This pin hinges two plastic track links on an indoor robot. It goes through nine bores in a row, 43.5 mm from edge to edge. Five belong to the first link and are 1.3 mm across; the four between them belong to the next and are 1.4 mm.

The first link's inboard end is bored out to 1.5 ±0.05 mm for a depth of 3.5 mm from its edge, with a flat floor. The pin must hold there by itself, while the second link swings freely through 18 degrees. Neither end may stand proud of the links.

The pull across the joint is 12 N at worst. A worker or the owner pushes the pin in from the inboard edge with simple tools, and must be able to push it out again from the other side. Dust and damp hands shouldn't rust it. Plan for 1.84 million a year.

At 1.84 million a year the pin should come from wire with no cutting but the cut-off. It is 304 stainless, which resists damp hands, headed to form the point and thicken one end. A knurl is then rolled on the thick end.

The shank is 1.2 mm, which leaves 0.1 mm of play in the first link's bores and 0.2 mm in the second's, so the joint swings.

The knurl is 1.6 ±0.02 mm over its crests and 3 mm long. In the 1.5 ±0.05 mm seat every pin bites, by 0.03 to 0.17 mm. Its step stops on the seat's floor, which sets the depth. Nothing else stops the pin from moving back inboard, so this fit has to be held.

A length of 42.5 mm leaves each end 0.5 mm below the edge. The far end tapers to 0.5 mm over 0.8 mm, to draw the nine bores into line as it goes in.

The part in CadQuery (millimetres):

```python
"""Track pin. The knurled end is z = 0."""

import cadquery as cq

PIN_D = 1.2
PIN_L = 42.5
KNURL_D = 1.6
KNURL_L = 3.0

PIN_TIP, PIN_TIP_D = 0.8, 0.5  # the point that draws the nine bores into line
KNURL_LEAD = 0.15
PIN_SECTION = [(0, 0), (KNURL_D / 2, 0), (KNURL_D / 2, KNURL_L - KNURL_LEAD), (KNURL_D / 2 - KNURL_LEAD / 2, KNURL_L), (PIN_D / 2, KNURL_L),
               (PIN_D / 2, PIN_L - PIN_TIP), (PIN_TIP_D / 2, PIN_L), (0, PIN_L)]

result = cq.Workplane("XZ").polyline(PIN_SECTION).close().revolve(360, (0, 0), (0, 1))
```
